Datum: centre of the underside, x along the travel, y to the rear.
- Brings the motion of a covered linear axis out to both sides.
- Below: a slider bar 44 mm wide along y -24, with M5 screws from above at x ±30 and ±66, y -40 and -8; a belt clamp with M4 screws at x 0 and ±40, y 6.5 and 41.5.
- Cover: its skirts hang at y ±57.5 to ±60, down to 6.6 mm above the datum. The trough's walls end 1.4 mm below it.
- Above, outside the cover: two bars 12.7 mm wide at y ±68.65, each on three M6 screws at x 0 and ±70.
- A sensor flag is held from below by M4 at x 20 and 50, y 68.5.
- Loads: 400 N down, up to 270 N of it on the front bar; 765 N along x.
- 20 a year.

The plate has to leave the axis through a slot only 8 mm high, yet be thick enough elsewhere for M6 threads. So I take 9.53 mm of 6061 and mill two lengthwise grooves, 8 wide and 5 mm deep, where the cover's skirts run. In them 4.5 mm is left, with 2 mm of air under each skirt.

The thin part is the one to check. The front bar's 270 N acts 15 mm outside the groove's inner edge. Over 180 mm of length that bends it with 4,090 / 616 = 6.6 MPa, which is very little.

At 150 mm wide, the plate leaves a land of 13.5 mm outside each groove, just enough for a bar. M6 threads go through the full thickness there.

The slider and belt clamp screws pass through plain holes from above, so the plate comes off without disturbing the rail. The flag's M4 threads share the rear land.

The part in FreeCAD (millimetres):

```python
"""Wing plate."""

import FreeCAD as App
import Part
from FreeCAD import Vector


def pm(half, middle=0):
    return (middle - half, middle + half)


def row(pitch, count, middle=0):
    return tuple(middle + pitch * (k - (count - 1) / 2) for k in range(count))


def grid(xs, ys):
    xs, ys = (v if isinstance(v, tuple) else (v,) for v in (xs, ys))
    return [Vector(x, y, 0) for x in xs for y in ys]


def on(hosts, places):
    return [host + place for host in hosts for place in places]


T10 = 9.53
T13 = 12.7
CLEAR = {3: 3.4, 4: 4.5, 5: 5.5, 6: 6.6, 8: 9, 10: 11}
BLOCK20_HOLES = grid(pm(18), pm(16))
MODULE_W = 120
HOOD_WALL = 2.5
HOOD_RELIEF_W, HOOD_RELIEF, HOOD_RELIEF_YS = 8, 5, pm(MODULE_W / 2 - HOOD_WALL)
X_RAIL_Y = -24
BELT_Y = 24
WING_L = 180
WING_W = 150
WING_BLOCKS, BELT_CLAMP_HOLES = grid(pm(48), X_RAIL_Y), grid(row(40, 3), pm(17.5, BELT_Y))
CARRIAGE_RISER_YS = pm((WING_W - T13) / 2)
CARRIAGE_RISER_XS = row(70, 3)
X_FLAG = Vector(35, 68.5, 0)
X_FLAG_HOLES = grid(pm(15), 0)


def pierce(shape, places, d):
    """Holes right through a plate, square to it."""
    return shape.cut([Part.makeCylinder(d / 2, 200, place - Vector(0, 0, 100)) for place in places])


wing = Part.makeBox(WING_L, WING_W, T10, Vector(-WING_L / 2, -WING_W / 2, 0))
corners = [e for e in wing.Edges if e.BoundBox.ZLength > T10 / 2]
wing = wing.makeFillet(2, corners)

for y in HOOD_RELIEF_YS:  # the hood's skirts run in these grooves
    wing = wing.cut(Part.makeBox(WING_L, HOOD_RELIEF_W, 2 * HOOD_RELIEF,
                                 Vector(-WING_L / 2, y - HOOD_RELIEF_W / 2, T10 - HOOD_RELIEF)))

wing = pierce(wing, on(WING_BLOCKS, BLOCK20_HOLES), CLEAR[5])
wing = pierce(wing, BELT_CLAMP_HOLES, CLEAR[4])
wing = pierce(wing, grid(CARRIAGE_RISER_XS, CARRIAGE_RISER_YS), 6)
wing = pierce(wing, on([X_FLAG], X_FLAG_HOLES), 4)

result = wing.removeSplitter()
Part.show(result)
```
